- Job: a fixed target beside a rail that tells a passing rail cart it is near the end of its track.
- Datum: the rail web's inner face (x = 0, positive toward the track's middle) and the trench floor (z = 0).
- Sensor: a 30 mm inductive switch on the cart, centred at x = 161, with its face at z = 140. Range 22 mm. The cart wanders 7 mm to each side.
- The switch must respond from 670 mm before the buffer until contact.
- Rail: foot 40 mm from its centre, 16 high at the 10 mm web; the underside of the head starts at z = 58.
- A wheel flange passes at x = 20 to 45, down to z = 70. Out to x = 200, nothing else comes below z = 140.
- Rail clips leave 1,144 mm free along the rail.
- Two ribs on the floor, 250 either side of the middle, carry the weight if someone treads on it.
- 60 a year.

The target must stand high under the switch, yet reach the rail below a wheel flange. One bent strip does both. I laser-cut it from 4 mm S235, which an inductive switch reads well, and bend it three times.

The top is 60 wide at z = 130. That leaves a 10 mm gap against a range of 22, and 15 mm beyond the switch on each side for the cart's 7 mm of wander. The strip then drops and runs to the rail with its upper face at z = 21, 49 under the flange. Its underside is at 17, just over the rail's foot. A last leg turns up against the web and ends at z = 57, under the head. Two 11 mm holes, 500 apart at z = 43, take M10 bolts through the web.

The length is 700, so the switch's middle is still 30 mm inside the end when the cart touches the buffer. The cut edges are broken by hand, and the piece is painted.

The model, in build123d:

```python
"""Limit cam."""

from build123d import *

GAUGE = 762  # between the rails' centres
RAIL_WEB = 10
RAIL_HEEL = 16
CAM_L, CAM_W, CAM_H, CAM_T, CAM_BEND, CAM_BOLT_Y, CAM_BOLT_Z = 700, 60, 130, 4, 5, 250, 43
EDGE_BREAK = 0.25  # the cut edges are dressed by hand with a flap disc
SWITCH_X = 215
CLEAR = {4: 4.5, 6: 6.6, 8: 9, 10: 11, 16: 17.5, 20: 22, 24: 26}


def bent_strip(plane, points, thickness, radius):
    """The section of a bent sheet whose middle runs through points."""
    with BuildSketch(plane) as section:
        with BuildLine():
            FilletPolyline(*points, radius=radius + thickness / 2)
        trace(line_width=thickness)
    return section.sketch


CAM_SEAT = (GAUGE - RAIL_WEB) / 2 - SWITCH_X  # the rail's web, from under the switch
CAM_LEGS = Vector(CAM_W - CAM_T, 2 * CAM_H - CAM_T) / 2, Vector(CAM_SEAT - CAM_T / 2, RAIL_HEEL + 3)
LIMIT_CAM = (Plane.XZ, [(-CAM_W / 2, CAM_LEGS[0].Y), CAM_LEGS[0], (CAM_LEGS[0].X, CAM_LEGS[1].Y), CAM_LEGS[1], (CAM_LEGS[1].X, CAM_BOLT_Z + 14)], CAM_T, CAM_BEND)
CAM_BOLTS = [Location((CAM_SEAT - CAM_T, side * CAM_BOLT_Y, CAM_BOLT_Z), (0, -90, 0)) for side in (-1, 1)]


def limit_cam_blank():
    """Bolted to the rail's web. It passes under the wheel's flange, and a proximity switch reads its top.
    Here x = 0 lies under the switch's middle, and x grows toward the rail, whose web is at 161. z counts from the floor."""
    with BuildPart() as cam:
        extrude(bent_strip(*LIMIT_CAM), amount=CAM_L / 2, both=True)
        with Locations(*CAM_BOLTS):
            Hole(CLEAR[10] / 2, CAM_T)
    return cam.part


blank = limit_cam_blank()
strip = LIMIT_CAM

plane, points = strip[:2]
with BuildPart() as piece:
    add(blank)
    sides = piece.faces().filter_by(plane).sort_by(SortBy.AREA)[-2:]
    ends = [piece.faces().sort_by_distance(plane.from_local_coords(Vector(points[k])))[0] for k in (0, -1)]
    openings = [wire for face in piece.faces() for wire in face.inner_wires() if len(wire.edges()) > 1]
    chamfer(ShapeList([*sides, *ends, *openings]).edges(), EDGE_BREAK)

result = piece.part
```
